A tree-climbing robot has a round cage. A flat ring plate inside its upper hoop carries the wheel units, and this part ties the plate to the hoop from below. Sizes are from the hoop's centre line.

- Hoop: 22 mm tube, bent to a radius of 304 mm, not to be drilled.
- A separate cap closes over the tube from above. Its two M4 screws stand 16 mm inside and outside the centre line and reach 9 mm below it.
- Ring plate: 6 mm thick, underside 7 mm below the centre line. Two M4 screws come down through it, 35 and 50 mm inward.
- The plate is notched 15 mm wide round the hoop, to 24.7 mm inward of the centre line.
- Load: at worst one wheel unit's whole thrust, 850 N, outward in the plate's plane.
- Outdoors, with constant vibration from a saw.
- 180 a year.

The part has to grip a tube that can't be drilled and offer threads under a plate 7 mm lower. One milled profile in 6061-T6 does both. It is 14 mm thick, which leaves 0.5 mm each side in the plate's notch.

The saddle is a half bore of 22.16 mm. The top face stops 0.3 mm below the centre line, so that the cap's screws squeeze the tube before the faces can meet. Their M4 threads are 11 mm deep, and 7.9 mm of metal stays under the tube.

A 12 mm thick tail runs in under the plate to 56 mm from the centre line, with two M4 threads right through. They share the 850 N at 425 N each. The corner between tail and saddle has a 3.2 mm radius, which a 6 mm cutter can leave and which still clears the notch by 0.5 mm. The whole outline is cut from one side; only the threads need a second set-up.

CAD program (build123d, mm):

```python
"""Hoop clamp. About the hoop's centre line: x outward, y up."""

from build123d import *

PITCH = {3: 0.5, 4: 0.7, 5: 0.8, 6: 1.0}
HOOP_R = 304
HOOP_D = 22
CAGE_H = 436
RING_Z = 429
CLAMP_T, CLAMP_HALF, CLAMP_H, CLAMP_SCREW, CLAMP_SLIT = 14, 21, 18, 16, 0.6
CLAMP_TAIL_R, CLAMP_TAIL_SCREWS, CLAMP_CORNER = 248, (254, 269), 3.2
X, Y, Z = Vector(1, 0, 0), Vector(0, 1, 0), Vector(0, 0, 1)
DOWN = (Align.CENTER, Align.CENTER, Align.MAX)


def at(x=0, y=0, z=0, axis=Z, side=None):
    """A place whose own z lies along axis, and whose own x along side."""
    return Location(Plane((x, y, z), x_dir=side or (Y if abs(axis.X) > 0.9 else X), z_dir=axis))


def hole(d, depth, lead_in=0):
    Cylinder(d / 2, depth, align=DOWN, mode=Mode.SUBTRACT)
    if lead_in:
        Cone(d / 2, d / 2 + lead_in, lead_in, align=DOWN, mode=Mode.SUBTRACT)


def tapped(d, depth):
    """A blind thread, drilled three pitches deeper."""
    hole(d, depth)
    hole(d - PITCH[d], depth + 3 * PITCH[d])


top, seat, tail, low = -CLAMP_SLIT / 2, RING_Z - CAGE_H, CLAMP_TAIL_R - HOOP_R, -CLAMP_H - 1
with BuildPart() as clamp:
    with BuildSketch(Plane.XY.offset(-CLAMP_T / 2)) as side:
        Polygon((tail, low), (CLAMP_HALF, low), (CLAMP_HALF, top), (-CLAMP_HALF, top), (-CLAMP_HALF, seat), (tail, seat), align=None)
        fillet(side.vertices().group_by(Axis.Y)[0], 3)
        fillet([v for v in side.vertices() if abs(v.Y - seat) < 0.01 and v.X > tail + 1], CLAMP_CORNER)
        Circle(HOOP_D / 2 + 0.08, mode=Mode.SUBTRACT)
    extrude(amount=CLAMP_T)
    with Locations(*[at(x, top, axis=Y) for x in (-CLAMP_SCREW, CLAMP_SCREW)]):
        tapped(4, 11)
    with Locations(*[at(r - HOOP_R, seat, axis=Y) for r in CLAMP_TAIL_SCREWS]):
        hole(4, seat - low)

result = clamp.part
```
